A grater's drum must come off its crankshaft by hand for washing, and run true when it is back on. This part is the drum's end of that joint. Datum: the front face of the fixed bearing's flange, forward positive, with the drum in mid-float.

- Shaft: 9.9 mm journal up to 10.3 mm, a 90° cone down to 7.1 mm, then M8 x 1.25 right-hand from 13 to 22.25 mm. It is chromed stainless.
- The joint must tighten to a solid stop that leaves 0.25 mm between this part and the datum.
- The bearing's flange is 18 mm across and takes the thrust.
- Drum's end plate: 1.2 mm 304 stainless, rear face at 3.05 mm, flat to 22.5 mm across, with a 14.1 mm hole; joined for good, without crevices on the food's side.
- 205 N across the axis at 31 mm, and 5 N m that tightens the thread.
- Wet food; 50,000 a year.

Since the thread alone would let the drum wobble, the hub centres on the journal and seats on the cone. It is cold headed from 304, like the plate it is welded to, then tapped, and passivated after welding.

The 10.05 mm pilot bore is 10 mm deep with a 1 mm lead-in. The journal enters it just before the thread starts, so the drum is already in line. The 90° seat behind it stops the shaft and fixes the 0.25 mm gap. An 8.2 mm relief clears the thread's run-out, and 9 mm of M8 follows.

The flange, 22 mm across and 2.8 mm thick, bears on the plate and faces the bearing. The 14 mm boss finds the plate's hole and is laser welded all round, which closes the joint toward the food. Every bore narrows one way from its punch, so heading needs no undercut. Stainless on stainless can gall; the shaft's chrome guards against it, to be tested.

CAD program (CadQuery, mm):

```python
"""Drum hub. x runs forward along the shaft's axis; the datum, the front face of the bearing's flange, is at x = 13."""

import cadquery as cq

M8 = 8
BEARING_TO = 12
BUSH_T = 1
END_FLOAT = 0.5
HUB_D, HUB_FLANGE, HUB_FLANGE_T, HUB_L = 14, 22, 2.8, 22
PILOT_D, PILOT_L, RELIEF_D, RELIEF_L, LEAD_IN = 10.05, 10, 8.2, 3, 1
HUB_FACE = BEARING_TO + BUSH_T + END_FLOAT / 2
PLATE_FACE, HUB_SEAT, HUB_END = HUB_FACE + HUB_FLANGE_T, HUB_FACE + PILOT_L, HUB_FACE + HUB_L


def turned(*points):
    """The solid that a profile of (x, radius) sweeps about the x axis."""
    return cq.Workplane("XY").polyline(points).close().revolve(360, (0, 0, 0), (1, 0, 0))


def hub_profile(bore=M8):
    """From the thread's inner end: a relief for the shaft's run-out, a 90 degree seat, the pilot bore and its lead-in, then the outside."""
    pilot, relief, land = PILOT_D / 2, RELIEF_D / 2, HUB_SEAT + RELIEF_L
    return [(land + relief - bore / 2, bore / 2), (land, relief), (HUB_SEAT + pilot - relief, relief), (HUB_SEAT, pilot),
            (HUB_FACE + LEAD_IN, pilot), (HUB_FACE, pilot + LEAD_IN), (HUB_FACE, HUB_FLANGE / 2), (PLATE_FACE, HUB_FLANGE / 2),
            (PLATE_FACE, HUB_D / 2), (HUB_END, HUB_D / 2), (HUB_END, bore / 2)]


hub = turned(*hub_profile())

for x, d, r in [(HUB_FACE, HUB_FLANGE, 0.5), (PLATE_FACE, HUB_FLANGE, 0.3), (PLATE_FACE, HUB_D, 0.1), (HUB_END, HUB_D, 0.5)]:
    hub = (
        hub.edges("%CIRCLE")
        .filter(lambda e: abs(e.Center().x - x) < 1e-4 and abs(e.radius() - d / 2) < 1e-4)
        .fillet(r)
    )

result = hub
```
